Between a NEMA 24 stepper and a belt reducer's case sits a housing that keeps the belt's pull off the motor. The motor has a 38.1 mm pilot and four M4 screws on a 47.14 mm square. Its shaft plugs into a pinion shaft carried by two 20 x 32 x 7 bearings, which lie 2 to 9 mm and 24 to 31 mm from the motor's face. Two M5 set screws, 13 and 20 mm from that face, must be reachable from one side. The case begins 33 mm from the motor's face and has four M5 threads, 76 mm apart across the belt's direction and 40 mm along it. The belt pulls with up to 400 N, 46 mm from the motor's face, and the housing must shift 2.5 mm either way to tension it. Twenty a year are needed.

The pinion overhangs, so the bearing next to it takes 400 x (46 - 5.5) / 22 = 740 N and the other 340 N the opposite way. Both must be in line. One 32 mm bore, cut from the motor's side in one pass, seats the two, and a 2 mm lip with a 29 mm opening stops the outer one.

The bore starts at the bottom of a 38.1 mm recess, 2 mm deep, which centres the motor. The body is 60 mm square like the motor, with four M4 threads, and two 5.5 mm holes in one side let a key reach the set screws.

At the case end it widens to a flange 92 mm across and 8 mm thick. Its four slots are 6 mm wide and allow the 2.5 mm shift either way, so the housing itself tensions the belt and no idler is needed.

It is milled from 6061. At 20 a year a casting would need a pattern and the same machining.

CAD program (build123d, mm):

```python
"""Reducer neck. Holds the pinion shaft's two bearings, so that the motor bears none of the belt's pull."""

from typing import NamedTuple
from build123d import *

Y = Vector(0, 1, 0)
Z = Vector(0, 0, 1)
BOTH = (-1, 1)
CUT = Mode.SUBTRACT
METRIC = {3: (0.5, 3.4, 6), 4: (0.7, 4.5, 7.5), 5: (0.8, 5.5, 9.5), 6: (1, 6.6, 11), 8: (1.25, 9, 14), 12: (1.75, 13.5, 20)}  # pitch, clearance hole, counterbore
MOTOR_W = 60
MOTOR_BOLTS = 47.14
MOTOR_PILOT = 38.1
SLIP = 0.02
PILOT_DEPTH = 2
NECK_L, NECK_LIP, NECK_SHOULDER, EAR_T, EAR_BOLTS, EAR_SLOT, NECK_SHIFT = 33, 2, 29, 8, (76, 40), 6, 2.5  # the neck shifts either way to tension the reducer's belt
NECK_BEARING = (20, 32, 7)
COLLAR_SCREWS = (13, 20)
CASE_R = 46


class Bore(NamedTuple):
    """A hole from its mouth along a direction: tapped if it has a pitch, with a counterbore (d, depth) or a countersink (d)."""

    at: Vector
    along: Vector
    d: float
    depth: float
    blind: bool = False
    pitch: float = 0
    head: tuple = ()
    sink: float = 0
    fit: bool = False

    @property
    def core(self):
        return round(self.d - self.pitch + 0.01, 1)

    @property
    def drilled(self):
        return self.depth + 3 * self.pitch * self.blind


def plain(d, at, along, depth, **more):
    return Bore(Vector(at), along, d, depth, **more)


def tapped(m, at, along, depth, blind=True, pitch=0):
    return plain(m, at, along, depth, blind=blind, pitch=pitch or METRIC[m][0])


def corners(a, b=None):
    return [(i * a / 2, j * (b or a) / 2) for i in BOTH for j in BOTH]


def facing(at, z, x=None):
    return Plane(Vector(at), x_dir=x, z_dir=z).location


def drill(holes):
    down = dict(align=(Align.CENTER, Align.CENTER, Align.MIN), mode=CUT)
    for kind in dict.fromkeys(h[2:] for h in holes):
        alike = [h for h in holes if h[2:] == kind]
        h = alike[0]
        with Locations(*[facing(h.at, h.along) for h in alike]):
            Cylinder(h.d / 2, h.depth, **down)
            if h.drilled > h.depth:
                Cylinder(h.core / 2, h.drilled, **down)
            if h.head:
                Cylinder(h.head[0] / 2, h.head[1], **down)
            if h.sink:
                Cone(h.sink / 2, h.d / 2, (h.sink - h.d) / 2, **down)


REDUCER_NECK_HOLES = [
    plain(MOTOR_PILOT, (0, 0, 0), Z, PILOT_DEPTH, blind=True),
    plain(NECK_BEARING[1] + SLIP, (0, 0, PILOT_DEPTH), Z, NECK_L - NECK_LIP - PILOT_DEPTH, blind=True, fit=True),
    plain(NECK_SHOULDER, (0, 0, NECK_L), -Z, NECK_LIP),
    *[tapped(4, (x, y, 0), Z, 10) for x, y in corners(MOTOR_BOLTS)],
    *[plain(5.5, (0, MOTOR_W / 2, z), -Y, 17) for z in COLLAR_SCREWS],  # the ways to the set screws on the motor's shaft
]

with BuildPart() as part:
    with BuildSketch():
        RectangleRounded(MOTOR_W, MOTOR_W, 5)
    extrude(amount=NECK_L - EAR_T)
    with BuildSketch(Plane.XY.offset(NECK_L - EAR_T)):
        RectangleRounded(2 * CASE_R, MOTOR_W, 5)
        with GridLocations(*EAR_BOLTS, 2, 2):
            SlotCenterToCenter(2 * NECK_SHIFT, EAR_SLOT, rotation=90, mode=CUT)
    extrude(amount=EAR_T)
    drill(REDUCER_NECK_HOLES)

result = part.part
```
